The moving rear part of a glider's fin, swinging 25° each way.

- Datum: foot of the hinge line, 879 aft of the nose and 101 above the ground, 1 mm right of the fin's middle plane. The hinge leans aft by 17°.
- Fin ahead: 9 thick near the foot, 5 near the top at z 260. Outer surfaces must run on smoothly.
- Hinges: two, at 50 and 120 up the line; leaves 10 wide, 11 long, 0.6 thick; knuckle 2.
- Control horn: 18 up, 14.5 behind the hinge, on the right; base 12 × 9, with a tongue 1.6 × 5 through the foam into a 9 × 9 plate on the left, and 3 of material between. The plate's gate leaves a stub under one of its two ribs, 2.5 from its middle.
- Below: the elevator, hinged at y 877 and z 96, its top at z 100, swinging 15° each way; with a notch from y 888, 16 wide there and 40 wide at y 908.
- Load: up to 14 N from the rod at the horn.
- 5,000 a year, as light as possible behind the wing.

Mass this far aft must be balanced in the nose, so the rudder is bead foam. It is thin enough to stay solid, and the mould parts at its middle plane.

The section continues the fin's flanks and narrows to a 3.2 mm trailing edge, the least the beads fill. The front edge is bevelled 13° on both sides. With the same bevel on the fin the joint opens 26°, just enough for 25° of swing.

The foot is stepped: it ends near z 105 at the front, above the tail, and drops to z 93 behind y 896, where the elevator's notch leaves room.

Recesses take the hinge leaves, so they can be glued in from one side. At the horn, recesses in both faces leave a 3.2 mm web, which base and plate clamp between them. The rod's force then spreads over both plates and does not tear the foam. The brief's 3 mm would be 0.2 mm thinner than the beads fill. The horn's tongue, 4.5 mm long, still reaches through the web and the 1.2 mm plate, 4.4 mm together.

The model, in CadQuery:

```python
"""Rudder. In its hinge frame: from the foot of the hinge line, x runs down that line, y aft and z to the left.

The fin's lines and the rudder's foot are given in the aircraft's axes: x to the left, y aft from the nose, z up from the ground.
"""

import math
import cadquery as cq

EDGE_T = 3.2  # trailing edges: the least that the beads fill
HINGE_GAP = 0.8
HINGE_LAND = 0.8
BEVEL = 13
TAIL_TE = 903
ELEVATOR_Y = 877
TAIL_HINGE_T = 6.5
HINGE_OFF = 1  # the tail's hinges lie off the middle plane, toward the horn
FIN = ((83, 769, 903, 9), (100, 780, 908, 9), (125, 797, 916, 8.5), (170, 822, 930, 8), (210, 843, 942, 7.5), (232, 856, 949, 7.5), (245, 868, 953, 7), (253, 883, 955, 6), (258, 903, 956, 5), (260, 925, 955, 4.4))
FIN_Z = 101.1
TENON_W = 9.2
RUDDER_Y, RUDDER_SWEEP = 879, 17
RUDDER_HINGES = (50, 120)
RUDDER_HORN_S = 18
RUDDER_FOOT = ((870, 104), (893, 105), (896, 93), (920, 93))
LEAF_W = 10
LEAF_L = 11
LEAF_T = 0.6
KNUCKLE_D = 2
HORN_WEB = 3.2  # the least that the beads fill
HORN_T = 1.6
HORN_W = 9
HORN_BASE_L = 12
HORN_LEAN = 14.5
TONGUE_L = 5
PLATE_RIB_X, GATE_RELIEF = 2.5, 2  # the plate is gated under one rib; the foam leaves room for the stub, whichever way round the plate lies


def tan(degrees):
    return math.tan(math.radians(degrees))


def polar(length, degrees):
    return length * math.cos(math.radians(degrees)), length * math.sin(math.radians(degrees))


def station(rows, s):
    """The faired lines at s, counted in rows."""
    k = min(int(s), len(rows) - 2)
    t = s - k
    run = [[2 * a - b for a, b in zip(rows[0], rows[1])], *rows, [2 * a - b for a, b in zip(rows[-1], rows[-2])]]
    weights = ((1 - t) ** 3, 3 * t**3 - 6 * t * t + 4, -3 * t**3 + 3 * t * t + 3 * t + 1, t**3)
    return [sum(w * v for w, v in zip(weights, column)) / 6 for column in zip(*run[k : k + 4])]


def faired(rows):
    return [station(rows, step / 2) for step in range(2 * len(rows) - 1)]


def pocket(middle, size, floor, mouth, draft=2):
    """A drafted block that has the given size at its floor and widens toward its mouth."""
    more = 2 * abs(mouth - floor) * tan(draft)
    return (
        cq.Workplane("XY", origin=(*middle, floor))
        .rect(*size)
        .workplane(offset=mouth - floor)
        .rect(size[0] + more, size[1] + more)
        .loft(ruled=True)
    )


def tail_section(plane, lead, trail, thick):
    """A symmetric section in a plane whose x is the chord: a round nose, and straight flanks behind the hinge."""
    chord, tip = trail - lead, EDGE_T / 2
    shoulder, half = trail - min(TAIL_TE - ELEVATOR_Y + 2, 0.55 * chord), min(TAIL_HINGE_T, 0.85 * thick) / 2
    flank = [(lead + (shoulder - lead) * u, v * thick / 2) for u, v in ((0.03, 0.45), (0.12, 0.8), (0.3, 0.99), (0.6, 0.97))] + [(shoulder, half)]
    points = [*flank[::-1], (lead, 0), *((u, -v) for u, v in flank)]
    runs = [math.copysign(math.sqrt((u - lead) / (shoulder - lead)), -v) for u, v in points]
    heel = trail - tip
    return (
        cq.Workplane(plane)
        .spline(points, parameters=runs)
        .lineTo(heel, -tip)
        .threePointArc((trail, 0), (heel, tip))
        .close()
        .val()
    )


def fin_body():
    return cq.Solid.makeLoft([tail_section(cq.Plane((0, 0, z), (0, 1, 0), (0, 0, 1)), *sizes) for z, *sizes in faired(FIN)])


def fin_cut(corners):
    """A cut through the fin, seen from the side, drafted toward both faces."""
    rim = cq.Wire.makePolygon([cq.Vector(0, y, z) for y, z in corners], close=True)
    wider = rim.offset2D(TENON_W * tan(2), "intersection")[0]
    return cq.Solid.makeLoft([wider.moved(cq.Location((-TENON_W, 0, 0))), rim, wider.moved(cq.Location((TENON_W, 0, 0)))], True)


RUDDER = cq.Location(cq.Plane((-HINGE_OFF, RUDDER_Y, FIN_Z), (0, -polar(1, RUDDER_SWEEP)[1], -polar(1, RUDDER_SWEEP)[0]), (1, 0, 0)))


def hinge_bevel(xs):
    """What lies ahead of a hinge edge bevelled on both sides, in a hinge frame."""
    land, deep = HINGE_GAP / 2, HINGE_GAP / 2 + (12 - HINGE_LAND) * tan(BEVEL)
    return (
        cq.Workplane("YZ", origin=(xs[0], 0, 0))
        .polyline([(-200, -12), (deep, -12), (land, -HINGE_LAND), (land, HINGE_LAND), (deep, 12), (-200, 12)])
        .close()
        .extrude(xs[1] - xs[0])
    )


def hinge_seats(places):
    """Recesses for the hinge leaves, and notches for their knuckles."""
    leaves = [pocket((x, 0), (LEAF_W + 0.2, 2 * LEAF_L + 0.2), LEAF_T / 2, -6, 4) for x in places]
    return leaves + [pocket((x, 0), (LEAF_W + 0.4, KNUCKLE_D + 0.8), -1.5, 9, 4) for x in places]


def horn_seat(x, back, face):
    """Recesses for a horn and its plate on both sides of a web that begins at z = face, the slot for its tongue, and the relief across it."""
    return [
        pocket((x, back), (HORN_W + 0.3, HORN_BASE_L + 0.3), face, face - 4),
        pocket((x, back), (HORN_W + 0.3, HORN_W + 0.3), face + HORN_WEB, face + HORN_WEB + 6),
        pocket((x, back), (HORN_T + 0.2, TONGUE_L + 0.2), face - 1, face + HORN_WEB + 1, 0),
        pocket((x, back), (2 * PLATE_RIB_X + GATE_RELIEF, GATE_RELIEF), face - 1, face + HORN_WEB + 1, 0),
    ]


TAIL_HORN_FACE = HINGE_OFF - HORN_WEB / 2

rudder = (
    cq.Workplane(obj=fin_body().moved(RUDDER.inverse))
    .cut(hinge_bevel((-200, 80)))
    .cut(cq.Workplane(obj=fin_cut((*RUDDER_FOOT, (920, 70), (850, 70))).moved(RUDDER.inverse)))
)
for seat in hinge_seats([-s for s in RUDDER_HINGES]) + horn_seat(-RUDDER_HORN_S, HORN_LEAN, TAIL_HORN_FACE):
    rudder = rudder.cut(seat)

result = rudder
```
